Three insulated leads, 11 mm thick, run over the rear of a power unit's earthed steel back. In a 25 kA fault, neighbours 17 apart repel each other with 32 N per mm. Design one piece that holds them in place.

Positions are from the centre of the cable bushing, to the right and up as seen from the front; depths are from the back's rear face.

- The leads fan out from the bushing, 43 across, to heights -17, 0 and 17. They turn down to contacts at x 55.3, 131.5 and 207.7, the lowest lead to the nearest. Their centres lie 18.7 deep.
- The contact block's upper edge is at height -131.
- M5 studs, 13.5 long, stand at (80, -59), (160, -59) and (67, 37).
- Nuts, 11 across and 4 high, sit at (34.8, -28) and (34.8, 16).
- Live bus bars pass behind: stay within 33 of the back.

2,000 a year, in cabinet air.

Each lead gets its own channel, open toward the steel back and 12 wide for the 11 thick lead, so a fault can move it by only about 1 before a wall takes the force. Where the leads run side by side, the walls between them are 5 thick; the outer walls are 5.5. With a 4 thick roof the cover stands 28.7 deep, inside the 33 allowed.

Glass-filled polyester (BMC) insulates and is stiff. It is compression moulded, and 0.6° of draft lets the core that forms the channels pull straight out.

The channels bend on radii of 28, 90 and 120. In each bend two ribs, 10.7 apart at the roof, pinch the lead so that it cannot creep lengthwise. A web 4 thick joins the channels and takes two of the studs; an ear takes the third. Two pockets, 13 square and 5 deep, clear the nuts. The cover stops 20 above the contact block.

CAD program (OpenSCAD, mm):

```openscad
// Lead cover. Shuts each lead in against the steel back (the pan's), from the bushing to the contact block (stab block).
// As seen from the front, x runs to the right and y down; z is the depth from the back's rear face.
// The bushing's centre, the brief's datum, lies at x -142, y -274.
// Only in the places on the pan's back, given as (x, z), and in DUCT_END is z the height above the pan's underside; there y = -z.

$fn = 96;
eps = 0.01;

DRAFT = 0.6;  // degrees
PAN_T = 1.5;
PAN_X = [-169, 148];
PAN_H = 406;
BUSHINGS = [for (z = [274, 92]) [-142, z]];
STAB_PITCH = 76.2;
STAB_X = -10.5;
STABS = [-STAB_PITCH, 0, STAB_PITCH];
PLINTH_H = 13;
STAB_HOLE = 6;
JAW_T = 2;
LEAD_D = 11;
LEAD_Y = PAN_T + PLINTH_H + JAW_T + 3.7;  // level with their welds on the jaws
DUCT_W = 12;
DUCT_PITCH = 17;
DUCT_WALL = 5.5;
DUCT_WEB = 4;
DUCT_H = LEAD_Y - PAN_T + DUCT_W / 2;
DUCT_MOUTH = -116;  // x beside the bushing
DUCT_END = 163;     // z over the stab block
DUCT_NOTCH = 13;
DUCTS_Z = [for (k = [-1:1]) BUSHINGS[0][1] + k * DUCT_PITCH];
DUCTS_R = [28, 90, 120];
DUCT_STUDS = [[-62, 215], [18, 215], [-75, 311]];
DUCT_EAR = 18;
DUCT_GRIPS = [60, 88, 88];  // at these angles of its bend two ribs nip each lead
DUCT_RIB_D = 4;
DUCT_NIP = LEAD_D - 0.3;
BREAKER_Z = 268;
POLE = 44;
MOUNT_PITCH = 214.5;

top = DUCT_H + DUCT_WEB;

function span(size, middle = 0) = [middle - size / 2, middle + size / 2];

// What a drafted face leans in over a height.
function lean(h) = h * tan(DRAFT);

// Points (x, z) of the pan's back, for a piece whose Z points at the bus.
function from_behind(points) = [for (p = points) [p[0], -p[1]]];

function reversed(list) = [for (i = [len(list) - 1:-1:0]) list[i]];

// A place (x, z) in the bend of a lead's way, which runs from 90 degrees to 0.
function duct_bend(k, angle, aside = 0) =
    let (r = DUCTS_R[k])
    [STAB_X + STABS[k] - r, DUCTS_Z[k] - r] + (r + aside) * [cos(angle), sin(angle)];

// A lead's way over the pan's back, a little longer than the cover at both ends.
function duct_line(k, aside = 0) = from_behind([
    [DUCT_MOUTH - DUCT_WALL, DUCTS_Z[k] + aside],
    for (angle = [90:-1:0]) duct_bend(k, angle, aside),
    [STAB_X + STABS[k] + aside, DUCT_END - DUCT_WALL]
]);

// A drafted bar along a lead's way; its width is that at z = 0.
module duct(k, width, ends) {
    low = width / 2 - lean(ends[0]);
    high = width / 2 - lean(ends[1]);
    rails = [[-low, ends[0]], [low, ends[0]], [high, ends[1]], [-high, ends[1]]];
    n = len(duct_line(k));
    polyhedron(
        points = [for (rail = rails) for (p = duct_line(k, rail[0])) [p[0], p[1], rail[1]]],
        faces = [
            [0, 3 * n, 2 * n, n],
            [n - 1, 2 * n - 1, 3 * n - 1, 4 * n - 1],
            for (j = [0:3]) let (a = j * n, b = (j + 1) % 4 * n)
                for (i = [0:n - 2]) [a + i, b + i, b + i + 1, a + i + 1]
        ],
        convexity = 4
    );
}

// A block that narrows upwards.
module block(xs, ys, ends) {
    size = [xs[1] - xs[0], ys[1] - ys[0]];
    h = ends[1] - ends[0];
    translate([(xs[0] + xs[1]) / 2, (ys[0] + ys[1]) / 2, ends[0]])
        linear_extrude(h, scale = [for (s = size) 1 - 2 * lean(h) / s])
            square(size, center = true);
}

module web() {
    linear_extrude(DUCT_WEB)
        polygon(concat(duct_line(0), reversed(duct_line(2))));
    // ear for the stud outside the ducts
    stud = DUCT_STUDS[2];
    hull()
        for (p = from_behind([stud, [stud[0], DUCTS_Z[2] + DUCT_WALL]]))
            translate(p)
                cylinder(h = DUCT_WEB, r1 = DUCT_EAR / 2, r2 = DUCT_EAR / 2 - lean(DUCT_WEB));
}

module ribs() {
    for (k = [0:2], aside = span(DUCT_NIP + DUCT_RIB_D))
        translate(from_behind([duct_bend(k, DUCT_GRIPS[k], aside)])[0])
            translate([0, 0, DUCT_H - LEAD_D])
                cylinder(h = LEAD_D + eps, r1 = DUCT_RIB_D / 2 - lean(LEAD_D), r2 = DUCT_RIB_D / 2);
}

module cover() {
    difference() {
        union() {
            intersection() {
                difference() {
                    union() {
                        web();
                        for (k = [0:2]) duct(k, DUCT_W + 2 * DUCT_WALL, [0, top]);
                    }
                    for (k = [0:2]) duct(k, DUCT_W, [-eps, DUCT_H]);
                }
                block([DUCT_MOUTH, PAN_X[1]], [-PAN_H, -DUCT_END], [-eps, top + eps]);
            }
            ribs();
        }
        // over the breaker's nuts
        for (y = span(POLE))
            block(span(DUCT_NOTCH, -MOUNT_PITCH / 2), span(DUCT_NOTCH, -BREAKER_Z - y), [-eps, DUCT_WEB + 1]);
        for (p = from_behind(DUCT_STUDS))
            translate([p[0], p[1], -eps])
                cylinder(h = DUCT_WEB + 2 * eps, r1 = STAB_HOLE / 2, r2 = STAB_HOLE / 2 - lean(DUCT_WEB));
    }
}

cover();
```
